Can you do the seat for the control box on our weeding cart? The box is a bought plastic enclosure with a base of 112 x 160 mm, and it faces the riders at a slope. Behind it are two upright steel plates whose sloping edges support the seat; their outer faces are 92 mm apart and their inner faces 82.5 mm.

Take the middle of the base as the datum, with y across the cart. The sloping edges run from 8 to 53 mm down the slope from there. M10 bolts tie the uprights together, and their nut ends reach out to y = 64 on one side. Two of them pass behind the screws: one 26 mm up the slope and 62 mm behind the base, the other 20 mm down the slope and 55 mm behind it. The box has four M5 threads, 8 mm deep, at ±25 mm along the slope and y = ±58. They are filled from behind with M5 x 12 screws that have 9.5 mm heads. Nothing should stick out past the box, because sleeves and leaves catch.

Somebody will lean on the box's side edge, at y = 80, with about 300 N. Wet and muddy, 60 a year.

The screws sit wider than the two uprights, so the seat is a plate that overhangs them on both sides. It is laser-cut from S235, welded to the uprights' edges and powder coated.

At 96 x 140 mm it stays 8 mm inside the box along the slope and 10 mm across it, so no steel edge shows. The corners have an 8 mm radius. Four 5.5 mm holes match the box. A screw head at y = 58 starts at 53 mm, 7 mm outside the upright, so a screwdriver gets past the upright. On the side of the nuts it doesn't get past the tie bolts: two of them lie only 1 and 5 mm off the screws' lines and reach 6 mm beyond them. The box must be screwed on before those two bolts go in, and they have to come out before it can be taken off.

The thickness is 4.76 mm. An M5 x 12 screw then enters the box by 7.2 mm, nearly the full 8 mm, without touching the bottom. For strength, 300 N at the box's edge acts 34 mm outside the upright's outer face. That is 10 N m. If only the 40 mm of plate that rests on the upright carries it, that is 151 mm³ and about 68 MPa, so mild steel will do.

The part in OpenSCAD (millimetres):

```openscad
// Control box plate. The uprights meet its underside at z = 0; the box's base, the datum, lies on its top at z = 4.76. x runs up the slope.

$fn = 96;

T5 = 4.76;
CLEAR_5 = 5.5;  // clearance hole
CONTROL_FEET = [25, 58];
CORNER_R = 8;
eps = 0.01;

module corners(x, y) {
    for (sx = [-1, 1], sy = [-1, 1])
        translate([sx * x, sy * y, 0])
            children();
}

module plate() {
    difference() {
        linear_extrude(height = T5)
            offset(r = CORNER_R)
                square([2 * CONTROL_FEET[0] + 46 - 2 * CORNER_R,
                        2 * CONTROL_FEET[1] + 24 - 2 * CORNER_R], center = true);
        corners(CONTROL_FEET[0], CONTROL_FEET[1])
            translate([0, 0, -eps])
                cylinder(h = T5 + 2 * eps, d = CLEAR_5);
    }
}

plate();
```
